An 8 mm rod carries 768 V at 40 kHz into a vacuum chamber, and this bush insulates and centres it in a 16 mm hole through the earthed back plate, which is 10 mm thick. Measured from the plate's outer face, the rod's head, 20 mm across with 17 mm flats, seats 14 mm out and must be sealed to the bush by an 8 × 2 mm O-ring; a 22 × 2.5 mm O-ring lies in a plate groove 28.5 mm across, and inside the chamber an insulating collar with a socket of 16 mm, 5 mm deep, sits against the plate. Disc springs draw the head inward with 400 N and can follow 2.5 mm of settling; yearly need is 200.

PTFE insulates well and can be turned from rod, which suits 200 a year. It creeps under load, but the springs follow it, so I keep the pressure low rather than look for a harder plastic. The head bears on about 156 mm² outside the O-ring's recess, which gives 400 / 156 = 2.6 MPa.

The spigot is 15.8 mm across with an 8.2 mm bore, so 3.8 mm of PTFE surrounds the rod in the hole. At 14 mm long it passes the plate and enters the collar's socket by 4 mm. No straight path then leads from rod to plate.

Outside, the flange is 36 mm across and 14 mm high. A surface current would have to creep 8 mm across its end and 14 mm down its side, 22 mm in all. The flange also covers the plate's O-ring groove with 3 mm to spare.

A recess in the outer end, 13.2 mm wide and 1.5 mm deep, squeezes the 2 mm ring by a quarter when the head closes on it.

The part in OpenSCAD (millimetres):

```openscad
// Feedthrough bush.

$fn = 96;

FEED_HOLE = 16;
ROD_D = 8;
ROD_BORE = 8.2;
BUSH_D = 36;
BUSH_H = 14;
BUSH_SPIGOT_L = 14;
ROD_RING = [ROD_D, 2];
EDGE = 0.5;
// O-rings in face grooves
SQUEEZE = 0.25;
GROOVE_RATIO = 1.3;
eps = 0.01;

module hole(d, start, end) {
    translate([0, 0, start])
        cylinder(d = d, h = end - start);
}

// Revolves [diameter, z] points about the z axis.
module turned(profile) {
    rotate_extrude()
        polygon([for (p = profile) [p[0] / 2, p[1]]]);
}

// In a turned profile: the chamfered corner at which diameter d begins; a negative edge suits a bore.
function step_up(d, z, edge = EDGE) = [[d - 2 * edge, z], [d, z + abs(edge)]];

// Likewise, the corner at which diameter d ends.
function step_down(d, z, edge = EDGE) = [[d, z - abs(edge)], [d - 2 * edge, z]];

function groove_depth(ring) = ring[1] * (1 - SQUEEZE);

function groove_outside(ring) = ring[0] + 2 * ring[1] * GROOVE_RATIO;

difference() {
    turned(concat(
        [[ROD_BORE, -BUSH_SPIGOT_L]],
        step_up(FEED_HOLE - 0.2, -BUSH_SPIGOT_L),
        [[FEED_HOLE - 0.2, 0]],
        step_up(BUSH_D, 0),
        step_down(BUSH_D, BUSH_H),
        [[ROD_BORE, BUSH_H]]
    ));
    hole(groove_outside(ROD_RING), BUSH_H - groove_depth(ROD_RING), BUSH_H + eps);
}
```
